- Joins an epoxy insulating rod to the moving stem of a vacuum interrupter, and pushes the contacts shut.
- Datum: common vertical axis, and the epoxy rod's upper face.
- Above: the stem's end is 68 mm up, with an M12 thread 23 mm deep. Right under it lie a copper link (6 mm, hole 13), a washer (2.5 mm) and an M12 nut (6 mm) that runs on the stud and is tightened to 15 N m. The link's lower leg crosses the axis from 41 to 47 mm up; the stud passes through a slot in it, 14 mm wide.
- Beside it: a fixed copper block, 16 mm from the axis and from 15 mm up. The assembly rises 9 mm, and 12 mm with worn contacts.
- Below: the epoxy, 30 mm across, is cast round the stud. An earthed insert ends 180 mm below the datum; keep 120 mm of resin between the two metals at 12 kV.
- Load: 2,000 N push, held while closed; 10,000 operations, opening at 1 m/s.
- Dry, up to about 100 °C.
- 4,500 a year.

The epoxy rod would pass the copper block with only 1 mm to spare, so a slim steel stud bridges the 68 mm from its end to the stem. It is 142 mm long: 55 in the resin, 68 free, and 19 in the stem's thread.

The free part is 12 mm thick, with an M12 thread at its upper end. At the thread 2,000 N/84 mm² = 24 MPa. The nut, tightened to 15 N m, pulls harder there: about 15 N m/(0.2 × 12 mm) = 6,250 N, or 74 MPa. Both are little for a boron bolt steel. At 4,500 a year it is headed cold from wire and its thread rolled, so hardly any metal is cut away.

In the resin it is 16 mm thick. Its end then presses with 2,000 N/201 mm² = 10 MPa; a 12 mm end would give 18. A waist of 14 mm, 6 mm long, locks it against being pulled out when the breaker opens.

Against turning, a round and smooth part would have nothing but the resin's bond. Yet it must take the torque when the rod is screwed into the stem and the nut is tightened to 15 N m. So it has a straight knurl of 1 mm pitch, 25 mm long, rolled on the 16 mm part from 5 mm above the waist. Rolling presses the grooves in by 0.25 mm and raises the ridges by 0.2 mm. The resin round them then bears 15,000 N mm/(8 mm × π × 16 mm × 25 mm) = 1.5 MPa in shear, which is little for epoxy. The knurl stays 21 mm clear of the stud's lower end, where the field is highest.

The buried end is live, so its edge is rounded to 4 mm to keep the field in the resin low. From there 125 mm remain to the earthed insert. Above the resin a short cone leads from 16 down to 12 mm.

The model, in FreeCAD:

```python
"""Rod stud, upright along z. The datum, the epoxy rod's upper face, lies at z = 425."""

import math
import FreeCAD as App
import Part
from FreeCAD import Vector

STEM_LOW = 493
ROD_TOP = 425
ROD_STUD_LOW = 370
ROD_STUD_IN = 19
ROD_STUD_ROOT, ROD_STUD_WAIST = 16, (14, 380, 386)  # across, from, to
KNURL_LOW, KNURL_TOP, KNURL_GROOVES = 391, 416, 50
KNURL_PITCH, KNURL_RISE = 1, 0.2  # rolling raises the ridges by so much

r, (d, low, high) = ROD_STUD_ROOT / 2, ROD_STUD_WAIST
top = STEM_LOW + ROD_STUD_IN
rounding = 4
bend = rounding * math.sqrt(0.5)

# Rounded lower end
corner = Part.Arc(
    Vector(r - rounding, 0, ROD_STUD_LOW),
    Vector(r - rounding + bend, 0, ROD_STUD_LOW + rounding - bend),
    Vector(r, 0, ROD_STUD_LOW + rounding),
).toShape()

# Its waist keys it in the resin against being pulled out, and its knurl against turning.
# The ridges rise 0.5 inside the ends of the grooves.
outline = Part.makePolygon([Vector(x, 0, z) for x, z in [
    (r, ROD_STUD_LOW + rounding),
    (r, low),
    (d / 2, low),
    (d / 2, high),
    (r, high),
    (r, KNURL_LOW + 0.5),
    (r + KNURL_RISE, KNURL_LOW + 0.5),
    (r + KNURL_RISE, KNURL_TOP - 0.5),
    (r, KNURL_TOP - 0.5),
    (r, ROD_TOP),
    (6, ROD_TOP + 4),
    (6, top - 1),
    (5, top),
    (0, top),
    (0, ROD_STUD_LOW),
    (r - rounding, ROD_STUD_LOW),
]])

section = Part.Face(Part.Wire([corner] + outline.Edges))
stud = section.revolve(Vector(0, 0, 0), Vector(0, 0, 1), 360)

# Grooves of the knurl, at 90 degrees between their flanks
groove = Part.Face(Part.makePolygon([Vector(x, y, KNURL_LOW) for x, y in [
    (r - KNURL_PITCH / 4, 0),
    (r + KNURL_PITCH / 4, -KNURL_PITCH / 2),
    (r + KNURL_PITCH / 4, KNURL_PITCH / 2),
    (r - KNURL_PITCH / 4, 0),
]])).extrude(Vector(0, 0, KNURL_TOP - KNURL_LOW))

grooves = []
for k in range(KNURL_GROOVES):
    turned = groove.copy()
    turned.rotate(Vector(0, 0, 0), Vector(0, 0, 1), (k + 0.5) * 360 / KNURL_GROOVES)
    grooves.append(turned)

stud = stud.cut(Part.makeCompound(grooves)).Solids[0]

result = stud
Part.show(result)
```
